Needed: a support under the middle of a cabinet's top deck, on which laboratory instruments stand.

- The deck is 3 mm steel sheet. Its next supports lie 120 mm to the front and to the rear of this one.
- The beam runs from side to side between two frame rails of mild steel, whose inner faces are 540 mm apart. These faces reach from 3 mm above the deck's underside to 27 mm below it.
- The deck rests on the beam and is not fastened to it.
- Worst load: two instrument feet of 490 N each, 300 mm apart, anywhere along the beam.
- A rack in the bay below reaches up to 37.5 mm under the deck's underside. Keep at least 5 mm clear of it.
- Dry indoor air, 5 to 45 °C.
- 60 a year, one in each cabinet.

At its worst place, the pair of feet gives 490 x 195 x 390 / 540 = 69 N·m. A 30 x 30 x 1.5 mm square tube has a section modulus of about 1,480 mm³, so the stress is 47 MPa. S235 yields at 235. The beam sags by 0.43 mm at most, so the thin deck keeps a firm support in its middle.

A closed tube also resists twisting when a foot stands off its centre line, which an open angle does poorly. Its 30 mm depth leaves 7.5 mm above the rack.

The ends are cut square to 540 mm and butt against the flat faces of the rails, where they are welded. The lowest 3 mm of the beam hang below the rails. The beam has no holes, because the deck only lies on it. Sawn stock needs no tooling at 60 a year, and the beam is powder coated together with the welded frame.

CAD program (CadQuery, mm):

```python
"""Deck beam, along x. Built about its middle, which lies 15 mm below the deck's underside."""

import cadquery as cq

CABINET = 600
TUBE, TUBE_R = 30, 2.5
TUBE_WALL = 1.5
SPAN = CABINET - 2 * TUBE


def square_tube(length):
    bore = TUBE - 2 * TUBE_WALL
    tube = cq.Workplane("XY").box(length, TUBE, TUBE).edges("|X").fillet(TUBE_R)
    return tube.cut(
        cq.Workplane("XY").box(length, bore, bore).edges("|X").fillet(TUBE_R - TUBE_WALL)
    )


result = square_tube(SPAN)
```
